A beam across the front of a mobile robot holds both steering gearboxes and takes the weight on the front wheels. Datum: its underside, midway between the steering axes, which stand at y = ±121. Each gearbox hangs below on a 55 mm spigot, 4 mm high, with four M6 on a 65 mm circle at 45 degrees. Inside the spigot a 10 mm kingpin neck rises through a 24 mm thrust bearing, 5.75 mm thick, whose lower face is 4.2 mm up. At a sill both kingpins push up with 1400 N each and back with 904 N, from axles 147.5 mm below the datum. Supports 20 mm thick stand under the ends from y = ±168, 80 mm long, each with M8 threads at x = −28, 0 and 28, y = ±176, and a 5 mm dowel at x = −14, y = ±178. A motor driver hangs from M4 at x = 0 and 30, y = ±20. On top, a steering encoder's read head sits beside each kingpin, on two M3 at x = 30, y = ±116 and ±126. A scanner looks out 22 mm above the datum. We build 20 a year.

The two gearbox seats have to stay in line under 1400 N each, so this is one solid bar of 6061, 376 x 80 x 12 mm.

Three stepped bores at each axis do the work: 55.03 mm for the spigot, 24.3 mm for the thrust bearing, and 11 mm for the neck. The bearing's seat ends 2.05 mm under the top face. That ring bends at about 100 MPa, estimated as a clamped disc.

The load stands 55 mm inside the screws, so the beam bends with 77 N·m. Across the bores about 820 mm³ of section modulus is left, which gives 94 MPa of some 270. A twist of 139 N·m adds 40 MPa of shear in the full bar.

Both sets of bores and the dowel holes are milled in one set-up, so the axes keep their spacing. The remaining holes are drilled in a jig. All through screws are countersunk, which keeps the top clear for the scanner. The M3 threads take small add-ons.

The model, in build123d:

```python
"""Cross member."""

import math
from typing import NamedTuple
from build123d import *

UP = (0, 0, 1)
DOWN = (0, 0, -1)
AFT = (1, 0, 0)
SIDES = (-1, 1)
BASE = (Align.CENTER, Align.CENTER, Align.MIN)
PITCH = {3: 0.5, 4: 0.7, 5: 0.8, 6: 1, 8: 1.25}
CLEARANCE = {3: 3.4, 4: 4.5, 5: 5.5, 6: 6.6, 8: 9}
CAP_HEAD = {3: 5.5, 4: 7, 5: 8.5, 6: 10, 8: 13}
SUNK_HEAD = 2.24  # ISO 10642, in screw diameters
RUN_OUT = 3  # pitches drilled past a blind thread
LEAD = 0.5  # lead-in chamfer of seats and shaft ends
SLIP = 0.03  # play of a pilot or a shaft in its seat


class Holes(NamedTuple):
    """Like holes that go in one way. kind: clear, sunk, bored or tap for a screw of size d; ream, plain or flat (bottomed) of diameter d.

    mouth: the diameter of a countersink of their own.
    """
    kind: str
    d: float
    way: tuple
    spots: list
    depth: float
    through: bool = True
    mouth: float = 0


def circle(diameter, count, start=0):
    turns = [math.radians(start + 360 * k / count) for k in range(count)]
    return [(diameter / 2 * math.cos(a), diameter / 2 * math.sin(a)) for a in turns]


def both(*values):
    return sorted(s * v for v in values for s in SIDES)


def grid(xs, ys):
    return [(x, y) for x in xs for y in ys]


def level(points, z):
    return [(x, y, z) for x, y in points]


STEER_Y = 121
MEMBER_W, MEMBER_T, MEMBER_Z = 80, 12, 210
BUMPER_Y = both(105, 138)  # tapped holes in the front edge
CHEEK_Y, CHEEK_T = 168, 20
CHEEK_MID = CHEEK_Y + CHEEK_T / 2
CHEEK_DOWEL = 5
CHEEK_DOWEL_X = -14
MEMBER_SCREW_X, MEMBER_SCREW_INSET = (-28, 0, 28), 8
SPIGOT_D, SPIGOT_H, GEARBOX_SCREWS = 55, 4, circle(65, 4, 45)  # the gearbox's side flange
KING_BEARING = (10, 24, 5.75)
KING_PASS, SPIGOT_PLAY, KING_BEARING_PLAY = 11, 0.2, 0.3
KING_SEAT_Z = MEMBER_Z + SPIGOT_H + SPIGOT_PLAY
READER_X = 30
READER_SCREW_Y = both(5)
STEER_DRIVER_AT = (39, 0)
STEER_DRIVER_SCREWS = grid((-39, -9), both(20))


def shifted(at, points):
    return [(at[0] + x, at[1] + y) for x, y in points]


MEMBER_HOLES = {
    "cheeks": Holes("sunk", 8, DOWN, level(grid(MEMBER_SCREW_X, both(CHEEK_Y + MEMBER_SCREW_INSET)), MEMBER_T), MEMBER_T),
    "gearboxes": Holes("sunk", 6, DOWN, level([p for y in both(STEER_Y) for p in shifted((0, y), GEARBOX_SCREWS)], MEMBER_T), MEMBER_T),
    "driver": Holes("sunk", 4, DOWN, level(shifted(STEER_DRIVER_AT, STEER_DRIVER_SCREWS), MEMBER_T), MEMBER_T),
    "readers": Holes("tap", 3, DOWN, level([p for y in both(STEER_Y) for p in shifted((READER_X, y), grid([0], READER_SCREW_Y))], MEMBER_T), 7, False),
    "dowels": Holes("ream", CHEEK_DOWEL + SLIP, UP, level(grid([CHEEK_DOWEL_X], both(CHEEK_MID)), 0), 6.5, False),
    "bumper": Holes("tap", 3, AFT, level(grid([-MEMBER_W / 2], BUMPER_Y), MEMBER_T / 2), 7, False)}


def bore_of(row):
    """The diameter of a row's holes; threads are plain, at their major diameter."""
    return CLEARANCE[row.d] if row.kind in ("clear", "sunk", "bored") else row.d


def counterbore_of(row):
    return CAP_HEAD[row.d] + 1.5, row.d + 0.5


def drill(*rows):
    """Cuts rows of holes in the part that is being built."""
    for row in rows:
        with Locations(*[Plane(spot, z_dir=row.way) for spot in row.spots]):
            Cylinder(bore_of(row) / 2, row.depth, align=BASE, mode=Mode.SUBTRACT)
            if row.kind == "sunk":
                head = SUNK_HEAD * row.d / 2
                Cone(head, row.d / 2, head - row.d / 2, align=BASE, mode=Mode.SUBTRACT)
            if row.kind == "bored":
                wide, deep = counterbore_of(row)
                Cylinder(wide / 2, deep, align=BASE, mode=Mode.SUBTRACT)
            if row.mouth:
                Cone(row.mouth / 2, row.d / 2, (row.mouth - row.d) / 2, align=BASE, mode=Mode.SUBTRACT)
            elif row.kind == "ream":
                Cone(row.d / 2 + 0.3, row.d / 2, 0.3, align=BASE, mode=Mode.SUBTRACT)
            if row.kind == "tap" and not row.through:
                Cylinder((row.d - PITCH[row.d]) / 2, row.depth + RUN_OUT * PITCH[row.d], align=BASE, mode=Mode.SUBTRACT)


def boxes(*spans, r=0):
    """Rectangles, each (x from, x to, y from, y to), with corners of radius r."""
    with BuildSketch() as outline:
        for x0, x1, y0, y1 in spans:
            with Locations(((x0 + x1) / 2, (y0 + y1) / 2)):
                Rectangle(x1 - x0, y1 - y0)
        if r:
            fillet(outline.vertices(), r)
    return outline.sketch


def member_outline():
    return boxes((-MEMBER_W / 2, MEMBER_W / 2, -CHEEK_Y - CHEEK_T, CHEEK_Y + CHEEK_T))


MEMBER_BORES = [(SPIGOT_D + SLIP, SPIGOT_H + SPIGOT_PLAY), (KING_BEARING[1] + KING_BEARING_PLAY, KING_SEAT_Z - MEMBER_Z + KING_BEARING[2]), (KING_PASS, MEMBER_T)]  # diameter, depth

with BuildPart() as member:
    extrude(member_outline(), MEMBER_T)
    mouths = (0, MEMBER_BORES[0][1])
    for y in both(STEER_Y):  # gearbox register, thrust bearing's seat, way for the kingpin's neck
        with Locations((0, y)):
            for d, deep in MEMBER_BORES:
                Cylinder(d / 2, deep, align=BASE, mode=Mode.SUBTRACT)
        for (d, _), z in zip(MEMBER_BORES, mouths):
            with Locations((0, y, z)):
                Cone(d / 2 + LEAD, d / 2, LEAD, align=BASE, mode=Mode.SUBTRACT)
    drill(*MEMBER_HOLES.values())

result = member.part
```
